This shaft joins a servo motor's rotor to its brake, encoder and output gear. Stations are mm behind the flange face; minus is ahead.

- Gear: 1:10 socket, 30.9 bore at -33, 45 long; key 8 x 7 x 32 centred at -53, top 17.5 from the axis; M20 x 1.5 nut, 25 deep, from -80 forward.
- Oil seal for 35 mm, -2 to 5 at its rim; its lips end at 3.3.
- Bearing, 40 bore, 10 to 28: circlip ahead, washer 50 x 2.5 behind.
- Brake hub, 45 bore, 52 to 78: circlip at each end, key 8 x 7 x 22, top 25.5. It slides on from the front.
- Rotor core, 45 bore, 110.5 to 198.5, put on from the rear.
- Bearing, 30 bore, 205 to 221.
- Encoder coupling at 226.5: tongue of two sprung lips, 4.05 wide over both and 4.2 high, for a slot 4 wide.
- 76 N m peak, 4,000 rpm, 1,960 N sideways at -53, 590 N along the axis.
- 20,000 a year.

The side load bends the shaft most at the inner end of the 35 mm seal track: 1,960 N × 57 mm over a 4,210 mm³ section modulus is 27 MPa. Plain C45 is ample. The shaft is turned from both ends, hardened under the seal's lips, and ground between its centres.

The hub comes on from the front, so nothing ahead of it may exceed 45 mm. The front bearing's shoulder is therefore only 45 mm, and the loose washer widens it. A 52 mm collar behind the hub stops the rotor core, whose seat is knurled to 45.05 mm to grip it. In a plain corner at the washer's shoulder or at the collar, a tool or wheel leaves a radius; the washer has only 0.045 mm of room a side, so it would ride on that radius, and so would the core. Both corners therefore have an undercut 1.5 mm wide and 0.3 mm deep, whose own 0.2 mm radius ends 0.1 mm below the seat. The washer's undercut starts at 29, clear of the bearing, and leaves 39.4 mm of shaft: there the side load makes at most 1,960 N × 72 mm over 6,010 mm³, or 23 MPa.

Both bearing seats are drawn 0.01 mm over size. A short 39.9 mm length ahead of the front one guides the shaft into its bearing before the press begins. The taper runs from 32 mm down to 26.2 mm, past both ends of the gear's socket. The coupling slot is 4.5 mm deep, so the tongue can't bottom.

CAD program (build123d, mm):

```python
"""Shaft. z is the station; the keyways look along x."""

import math
from build123d import *

LEAD_IN = 0.5
PRESS = 0.01  # k5 bearing seats
SLIP = 0.03  # lets the brake hub slide on
FRONT_BEARING, FRONT_BEARING_AT = (40, 80, 18), 10  # 6208
REAR_BEARING, REAR_BEARING_AT = (30, 62, 16), 205  # 6206
RETAINER_AT = FRONT_BEARING_AT + FRONT_BEARING[2]
SUPPORT_WASHER = (40.1, 50, 2.5)  # DIN 988 S: widens the shaft's shoulder to the 47 that a 6208 needs
SHOULDER_AT = RETAINER_AT + SUPPORT_WASHER[2]
SEAL_BORE = 35
SHEET, SHEETS, STACK_AT = 0.5, 170, 112  # each stack is gauged under the press, and made up with a sheet more or less to within 0.25
STACK_L = SHEET * SHEETS
BRACKET_AT = STACK_AT + STACK_L
END_PLATE_T = 1.5
TAPER_D, TAPER, TAPER_FROM_AT, TAPER_TO_AT = 32, 0.1, -22, -80  # 1:10 shaft end
NOSE_D = 20
NOSE_AT = -103
NOSE_NECK_D = 17.6
NOSE_NECK_L = 2.5
TRACK_AT, TRACK_RAMP = -9, 3
JOURNAL_AT, CENTRE_D = 4.3, 8
GUIDE_D = FRONT_BEARING[0] - 0.1  # the journal's nose guides the rotor until the brake's spline is in mesh
CORE_BORE, KNURL_RISE, COLLAR_D, COLLAR_L = 45, 0.05, 52, 4
COLLAR_AT = STACK_AT - END_PLATE_T - COLLAR_L
SEAT_END_AT = BRACKET_AT + END_PLATE_T + 1.5
ABUTMENT_D, STUB_D, STUB_FROM_AT, SHAFT_END_AT = 36, 20, 221.5, 226.5
CLIP_SLOT = 1.85
CLIP_DEPTH = 1.25
KEY_W = 8
KEY_H = 7
GEAR_KEY_L, GEAR_KEY_AT, GEAR_KEY_FLOOR = 32, -53, 10.5
HUB_KEY_L, HUB_KEY_FLOOR = 22, CORE_BORE / 2 - 4
BRAKE_HUB_AT = 52
BRAKE_HUB_L = 26
HUB_KEY_AT = BRAKE_HUB_AT + BRAKE_HUB_L / 2
CLIP_GROOVES = [(FRONT_BEARING_AT - CLIP_SLOT, FRONT_BEARING[0]), (BRAKE_HUB_AT - CLIP_SLOT, CORE_BORE), (BRAKE_HUB_AT + BRAKE_HUB_L, CORE_BORE)]
UNDERCUT_W, UNDERCUT_DEPTH, UNDERCUT_R = 1.5, 0.3, 0.2  # let the washer and the core reach their faces
UNDERCUTS = [(SHOULDER_AT - UNDERCUT_W, FRONT_BEARING[0] + PRESS), (COLLAR_AT + COLLAR_L, CORE_BORE + KNURL_RISE)]
TONGUE_W = 4
SLOT_DEPTH = 4.5


def lean(height, degrees):
    return height * math.tan(math.radians(degrees))


def taper_r(station):
    return (TAPER_D - TAPER * (TAPER_FROM_AT - station)) / 2


def profile(points, radii=None):
    """A half section (r, z) to revolve about z; radii maps a point's place in the list to its fillet."""
    with BuildSketch(Plane.XZ) as half:
        with BuildLine():
            Polyline(points, close=True)
        make_face()
        for k, radius in (radii or {}).items():
            fillet(half.vertices().sort_by_distance((*points[k], 0))[0], radius)
    return half.sketch


def tube(bore, outside, length, edge=0):
    r, s = bore / 2, outside / 2
    if not edge:
        return profile([(r, 0), (s, 0), (s, length), (r, length)])
    return profile([(r, 0), (s - edge, 0), (s, edge), (s, length - edge), (s - edge, length), (r, length)])


def shaft_outline():
    """(r, z) from the threaded nose to the coupling, without grooves."""
    front, rear, hub, core = (FRONT_BEARING[0] + PRESS) / 2, (REAR_BEARING[0] + PRESS) / 2, (CORE_BORE - SLIP) / 2, (CORE_BORE + KNURL_RISE) / 2
    return [(NOSE_D / 2 - 1, NOSE_AT), (NOSE_D / 2, NOSE_AT + 1), (NOSE_D / 2, TAPER_TO_AT), (taper_r(TAPER_TO_AT) - LEAD_IN, TAPER_TO_AT),
            (taper_r(TAPER_TO_AT + LEAD_IN), TAPER_TO_AT + LEAD_IN), (TAPER_D / 2, TAPER_FROM_AT), (TAPER_D / 2, TRACK_AT - TRACK_RAMP),
            (SEAL_BORE / 2, TRACK_AT), (SEAL_BORE / 2, JOURNAL_AT - LEAD_IN), (GUIDE_D / 2 - LEAD_IN, JOURNAL_AT - LEAD_IN), (GUIDE_D / 2, JOURNAL_AT),
            (GUIDE_D / 2, FRONT_BEARING_AT - CLIP_SLOT), (front, FRONT_BEARING_AT), (front, SHOULDER_AT),
            (hub - 0.3, SHOULDER_AT), (hub, SHOULDER_AT + 0.3), (hub, COLLAR_AT - 3.5), (COLLAR_D / 2, COLLAR_AT),
            (COLLAR_D / 2, COLLAR_AT + COLLAR_L), (core, COLLAR_AT + COLLAR_L), (core, SEAT_END_AT - 1), (core - LEAD_IN, SEAT_END_AT), (ABUTMENT_D / 2, SEAT_END_AT),
            (ABUTMENT_D / 2, REAR_BEARING_AT), (rear, REAR_BEARING_AT), (rear, STUB_FROM_AT - LEAD_IN), (rear - LEAD_IN, STUB_FROM_AT), (STUB_D / 2, STUB_FROM_AT),
            (STUB_D / 2, SHAFT_END_AT - LEAD_IN), (STUB_D / 2 - LEAD_IN, SHAFT_END_AT)]


KEYWAYS = [(GEAR_KEY_AT, GEAR_KEY_L, GEAR_KEY_FLOOR), (HUB_KEY_AT, HUB_KEY_L, HUB_KEY_FLOOR)]


def key_plane(station, floor):
    return Plane((floor, 0, station), x_dir=(0, 0, 1), z_dir=(1, 0, 0))


with BuildPart() as shaft:
    centre = lean(CENTRE_D / 2, 60)
    revolve(profile([(0, NOSE_AT + centre), (CENTRE_D / 2, NOSE_AT), *shaft_outline(), (CENTRE_D / 2, SHAFT_END_AT), (0, SHAFT_END_AT - centre)]), Axis.Z)
    revolve(Pos(Z=TAPER_TO_AT - NOSE_NECK_L) * tube(NOSE_NECK_D, TAPER_D, NOSE_NECK_L), Axis.Z, mode=Mode.SUBTRACT)
    for station, d in CLIP_GROOVES:
        revolve(Pos(Z=station) * tube(d - 2 * CLIP_DEPTH, COLLAR_D, CLIP_SLOT), Axis.Z, mode=Mode.SUBTRACT)
    for station, d in UNDERCUTS:
        r, s = d / 2 - UNDERCUT_DEPTH, d / 2 + 1
        revolve(Pos(Z=station) * profile([(r, 0), (s, 0), (s, UNDERCUT_W), (r, UNDERCUT_W)], {0: UNDERCUT_R, 3: UNDERCUT_R}), Axis.Z, mode=Mode.SUBTRACT)
    for station, length, floor in KEYWAYS:
        with BuildSketch(key_plane(station, floor)):
            SlotOverall(length, KEY_W)
        extrude(amount=KEY_H, mode=Mode.SUBTRACT)
    with Locations((0, 0, SHAFT_END_AT)):
        Box(2 * STUB_D, TONGUE_W, 2 * SLOT_DEPTH, mode=Mode.SUBTRACT)

result = shaft.part
```
